Current enters a 48 V motor through a push-on receptacle for 2.8 x 0.5 mm tabs to DIN 46244, or through a soldered lead. From the outer face of the metal rear plate, the datum, the contact passes inward through a notch 5.8 mm wide, where moulded plastic backs it from 0.3 mm deep, surrounds it from 2.7 to 5.3 mm and has to resist the push and pull of the receptacle. Inside, a braid of 0.25 mm² is soldered on. A steel ring lies 15.8 mm below the datum. The contact carries 1 A, and 4.3 A at stall, and 80,000 are needed a year.

One flat strip does the whole job, so the terminal is pierced and blanked from 0.5 mm brass C260 and then tinned for contact and solder. No bend is needed.

The tab stands 8 mm out, with 0.4 mm corners that lead into the receptacle. At the plate's face the strip widens to 3.9 mm. This lobe stops the receptacle and still leaves 0.95 mm to each side of the notch.

There are three 1.2 mm holes. The outer one takes a soldered lead. The middle one, 4.5 mm below the face, fills with plastic and locks the strip against pulling. The inner one, 12 mm down, takes the braid. The section beside a hole is 1.6 x 0.5 = 0.8 mm², or 5.4 A/mm² at stall. The strip ends at 14 mm, 1.8 mm short of the steel ring.

CAD program (FreeCAD, mm):

```python
"""Terminal."""

import FreeCAD as App
import Part
from FreeCAD import Vector

TAB_W = 2.8
TAB_T = 0.5
TAB_OUT = 8
TAB_TIP = 0.4
TAB_HOLE_D, TAB_HOLE_IN = 1.2, 2
TAB_LOBE_W, TAB_LOBE_L, TAB_TAPER = 3.9, 1.6, 1.6
TAB_IN, TAB_ANCHOR_IN = 14, 4.5
TAB_HOLES = (TAB_OUT - TAB_HOLE_IN, -TAB_ANCHOR_IN, TAB_HOLE_IN - TAB_IN)  # for the lead, the plastic and the braid


def terminal_outline():
    """y = 0 is the face of the rear plate, where a lobe stops the receptacle."""
    edge, lobe = TAB_W / 2, TAB_LOBE_L / 2
    side = [(edge - TAB_TIP, -TAB_IN), (edge, TAB_TIP - TAB_IN), (edge, -lobe - TAB_TAPER), (TAB_LOBE_W / 2, -lobe),
            (TAB_LOBE_W / 2, lobe), (edge, lobe + TAB_TAPER), (edge, TAB_OUT - TAB_TIP), (edge - TAB_TIP, TAB_OUT)]
    return side + [(-x, y) for x, y in reversed(side)]


points = [Vector(x, y, 0) for x, y in terminal_outline()]
outline = Part.makePolygon(points + points[:1])
terminal = Part.Face(outline).extrude(Vector(0, 0, TAB_T))
holes = [Part.makeCylinder(TAB_HOLE_D / 2, TAB_T + 2, Vector(0, y, -1)) for y in TAB_HOLES]
terminal = terminal.cut(holes)

result = terminal
Part.show(result)
```
